A racing quadcopter's supply capacitor, a can 10 mm across and 20 mm long, must lie level at the tail, pointing backward. Two posts, 4.5 mm across and 22 mm apart, rise 25 mm from the deck, and another holder needs their top 7.6 mm. Two battery leads, 3.5 mm thick, are soldered to a board 8.5 mm ahead of the posts' axes, 5.8 mm either side of the middle and about 7 mm above the deck, and leave rearward under the can. Users unplug the battery many times a day, and that pull must not reach the solder. Capacitor and leads are soldered to the board before the holder goes on, and the whole set is then lowered onto the deck. Make 200 a year.

Since everything is soldered first, the holder has to go on over finished wiring. It is a 5.2 mm wall across the tail, 17.4 mm high, which leaves the posts' top 7.6 mm free. Sleeves on its upper 9.6 mm slide down the posts and grip with short lands, 0.05 mm tight. Below them the wall fits between the posts.

The can is glued in a 10.3 mm bore. A collar carries on 8.3 mm behind the wall, so 13.5 of the can's 20 mm are held and it cannot nod in a crash.

The leads enter two 3.6 mm slots that are open at the bottom. The slots' roofs rise 1 mm toward the board, as the leads do. A groove round the collar keeps a 2.5 mm cable tie in place; the tie binds both leads to the collar, so a tug on the plug ends there.

I print it in PETG, upside down: the sleeves then stand on the bed and only the collar needs support.

The model, in CadQuery:

```python
"""Capacitor holder. A wall on the deck, between the posts, with a collar that carries the capacitor past its middle.
The battery leads, already soldered, enter their slots from below; a cable tie in the collar's groove takes the pull on them."""

import cadquery as cq

PRINT_PLAY, BORE_PLAY, LEAD_IN = 0.2, 0.3, 0.3
GRIP, GRIP_L, RELIEF_OFFSET = 0.05, 3, 0.5  # the lands in a printed bore: interference, length, and their reliefs' centres
POST_Y = 11
POST_D = 4.5
SLEEVE_D = 6.4
CAP_HOLDER_H, CAP_SLEEVE_H = 17.4, 9.6
CAP_COLLAR_D, CAP_COLLAR_L = 12.9, 8.3
CAP_HOLDER_T, LEAD_SLOT_W, LEAD_SLOT_Z, LEAD_SLOT_RISE = 5.2, 3.6, 4.4, 1
TIE_W = 2.5
TIE_X = -5.7
TIE_GROOVE = 0.4
BATTERY_PAD_Y = 5.8
CAP_D = 10
CAP_LIFT = 10.2


def gripping_bore(diameter, height):
    """The room for a round part that is pushed in from z = 0. At each end three short lands grip it, and the wall gives over the reliefs between them."""
    plain, relief, lands = (diameter + BORE_PLAY) / 2, (diameter + PRINT_PLAY) / 2, (diameter - GRIP) / 2
    section = (
        cq.Sketch()
        .circle(lands)
        .parray(RELIEF_OFFSET, 0, 360, 3)
        .circle(relief - RELIEF_OFFSET)
        .reset()
        .clean()
    )
    core = (
        cq.Workplane("XZ")
        .polyline([
            (0, 0),
            (relief + LEAD_IN, 0),
            (lands - LEAD_IN, 4 * LEAD_IN),
            (lands - LEAD_IN, GRIP_L),
            (plain, GRIP_L),
            (plain, height - GRIP_L),
            (lands - LEAD_IN, height - GRIP_L + 4 * LEAD_IN),
            (0, height - GRIP_L + 4 * LEAD_IN),
        ])
        .close()
        .revolve(360, (0, 0), (0, 1))
    )
    return cq.Workplane("XY").placeSketch(section).extrude(height).union(core)


back, sleeve_z = -SLEEVE_D / 2, CAP_HOLDER_H - CAP_SLEEVE_H
posts = [(0, -POST_Y), (0, POST_Y)]

wall = (
    cq.Workplane("XY", origin=(back, 0, 0))
    .box(CAP_HOLDER_T, 2 * POST_Y - POST_D - BORE_PLAY, CAP_HOLDER_H, centered=(False, True, False))
)
shoulders = (
    cq.Workplane("XY", origin=(back, 0, sleeve_z))
    .box(CAP_HOLDER_T, 2 * POST_Y, CAP_SLEEVE_H, centered=(False, True, False))
)
sleeves = (
    cq.Workplane("XY", origin=(0, 0, sleeve_z))
    .pushPoints(posts)
    .circle(SLEEVE_D / 2)
    .extrude(CAP_SLEEVE_H)
)
holder = wall.union(shoulders).union(sleeves)

bore = gripping_bore(POST_D, CAP_SLEEVE_H)
for x, y in posts:
    holder = holder.cut(bore.translate((x, y, sleeve_z)))

collar = (
    cq.Workplane("YZ", origin=(back, 0, CAP_LIFT))
    .circle(CAP_COLLAR_D / 2)
    .extrude(-CAP_COLLAR_L)
)
tie_groove = (
    cq.Workplane("YZ", origin=(TIE_X, 0, CAP_LIFT))
    .circle(CAP_COLLAR_D / 2 + 1)
    .circle(CAP_COLLAR_D / 2 - TIE_GROOVE)
    .extrude((TIE_W + PRINT_PLAY) / 2, both=True)
)
holder = (
    holder.union(collar)
    .cut(tie_groove)
    .copyWorkplane(cq.Workplane("YZ", origin=(back + CAP_HOLDER_T, 0, CAP_LIFT)))
    .cskHole(CAP_D + BORE_PLAY, CAP_D + BORE_PLAY + 2 * LEAD_IN, 90)
)

for side in (-1, 1):  # the slots' roofs rise toward the board
    lead_slot = (
        cq.Workplane("YZ", origin=(back, side * BATTERY_PAD_Y, 0))
        .slot2D(2 * LEAD_SLOT_Z + LEAD_SLOT_W, LEAD_SLOT_W, 90)
        .workplane(offset=CAP_HOLDER_T)
        .slot2D(2 * (LEAD_SLOT_Z + LEAD_SLOT_RISE) + LEAD_SLOT_W, LEAD_SLOT_W, 90)
        .loft()
    )
    holder = holder.cut(lead_slot)

result = holder
```
